Behind each worm bearing in our tracker drive we need an adjustable stop that takes 93 kN of thrust straight into the iron case. Start from the back face of the bearing's cup, which is 52 mm across and about 37 mm inside. The cage and inner ring, just below that face, turn and mustn't be touched. The case is tapped M54 x 1.5, up to 9.25 mm from the datum, and its end face is at 10.75 mm. A square cover closes it there. The cover can be fitted four ways round, has a 35 mm spigot 2.5 mm long, and carries a 4 mm pin standing 3.5 mm proud on a 44 mm circle. On the drive side a 25 mm shaft passes through with a 25 x 35 x 5 lip seal. End play has to be set within about 0.05 mm and stay set. Make one part for all places, 4,000 a year.

A ring threaded M54 x 1.5 fills the space, 10.25 mm long, so it stays 0.5 mm below the cover. It is C45, with nose and thread turned in one chucking so that the face is square to the thread. About 7.2 mm of thread engages: 93,000 / (π × 53 × 7.2 × 0.75) = 103 MPa.

The face presses on the cup from 42 mm out to the cup's chamfer at about 50 mm. Inside that it is recessed 1.5 mm, clear of the cage. The 35 mm bore from the other side takes the seal and then the cover's spigot, and a 30 mm hole lets the shaft through. Nuts at the blind end are the same and simply carry no seal.

Nine holes on the 44 mm circle take the pin. With four ways to fit the cover they lock the nut at 36 places a turn, every 0.04 mm.

The part in CadQuery (millimetres):

```python
"""Bearing nut. Two of them centre the worm's throat on the teeth, take out its end play, and lead its thrust into the case, past the caps and their screws."""

import math
import cadquery as cq

LEAD_IN = 0.5
DRILL_POINT = 140
WORM_BEARING = (25, 52, 19.25, 18, 15, 16, 21)  # 32205 B, the steep series: 73 kN of static thrust
WORM_BEARING_WIDTH = WORM_BEARING[2]
WORM_CONE = 38
WORM_CUP = WORM_CONE + WORM_BEARING_WIDTH
WORM_SEAL = (25, 35, 5)
CASE_END = 68
NUT_D = 54
NUT_GAP = 0.5
NUT_LENGTH = CASE_END - NUT_GAP - WORM_CUP
NUT_NOSE, NUT_RECESS, NUT_BORE, SEAL_FLOOR = (51, 2), (42, 1.5), 30, 2.5
LOCK_CIRCLE, LOCK_ANGLE, LOCKS, LOCK_HOLE = 44, 45, 9, (4.3, 4.5)  # nine holes and the four ways of a square plate lock the nut every 0.04 mm


def point_of(d):
    return d / 2 / math.tan(math.radians(DRILL_POINT / 2))


def drilled(d, depth):
    """A blind hole with the drill's point."""
    return (
        cq.Workplane("XZ")
        .polyline([(0, 0), (d / 2, 0), (d / 2, -depth), (0, -depth - point_of(d))])
        .close()
        .revolve(360, (0, 0), (0, 1))
        .val()
    )


def nut_section():
    (nose_d, nose), (recess_d, recess), seal_r = NUT_NOSE, NUT_RECESS, WORM_SEAL[1] / 2
    return (
        cq.Workplane("XZ")
        .polyline([
            (NUT_BORE / 2, recess),
            (recess_d / 2, recess),
            (recess_d / 2, 0),
            (nose_d / 2, 0),
            (nose_d / 2, LEAD_IN),
            (NUT_D / 2, nose),
            (NUT_D / 2, NUT_LENGTH - LEAD_IN),
            (NUT_D / 2 - LEAD_IN, NUT_LENGTH),
            (seal_r + LEAD_IN, NUT_LENGTH),
            (seal_r, NUT_LENGTH - LEAD_IN),
            (seal_r, SEAL_FLOOR),
            (NUT_BORE / 2, SEAL_FLOOR),
        ])
        .close()
    )


lock_hole = drilled(*LOCK_HOLE)
lock_holes = (
    cq.Workplane("XY", origin=(0, 0, NUT_LENGTH))
    .polarArray(LOCK_CIRCLE / 2, LOCK_ANGLE, 360, LOCKS)
    .eachpoint(lambda loc: lock_hole.moved(loc), useLocalCoordinates=True)
)

nut = nut_section().revolve(360, (0, 0), (0, 1)).cut(lock_holes)

result = nut
```
